- Draws a sprocket's hub along its shaft against a bearing, and keeps it there.
- Shaft: 25 mm diameter. Its end lies 1 mm inside the hub's end face and has an M8 thread, 18 mm deep.
- Hub: end face 48 mm outside, bore 25 mm, with a keyway 8 mm wide that reaches 15.8 mm from the axis.
- Screw: M8 x 20 cap screw, head 13 mm across, tightened to about 15 kN.
- Bolt heads stand round it, from 31 mm off the axis outward.
- Mud and water; the drive reverses often.
- 240 a year.

The cap bridges the hub's bore and passes the screw's pull to the hub's face. It must be stiff, small and plain: a disc turned from free-cutting steel bar, 40 mm across and 5 mm thick, with an 8.5 mm hole.

At 40 mm its face reaches 3 mm past the keyway's far corner, so it bears on solid metal all round, and it stays 11 mm clear of the bolt heads.

For the thickness I take the bending across a diameter, from the head's mean radius of 5.4 mm to the bore's edge at 12.5: 15,000 × 7.1 / π = 34 N m. On a section of 31.5 x 5 mm that gives about 260 MPa, below the yield of drawn bar. The screw keeps 14 mm of thread in the shaft. The 1 mm gap under the cap makes sure that it presses on the hub and not on the shaft.

The part in CadQuery (millimetres):

```python
"""Shaft cap. Draws the hub against the bearing"""

import cadquery as cq

CLEARANCE = {3: 3.4, 4: 4.5, 5: 5.5, 6: 6.6, 8: 8.5, 10: 11}
SHAFT_CAP = (40, 5)

# outer corners broken
edge = 0.5

cap = (
    cq.Workplane("XY")
    .circle(SHAFT_CAP[0] / 2)
    .extrude(SHAFT_CAP[1])
    .edges()
    .chamfer(edge)
    .faces(">Z")
    .workplane()
    .hole(CLEARANCE[8])
)

result = cap
```
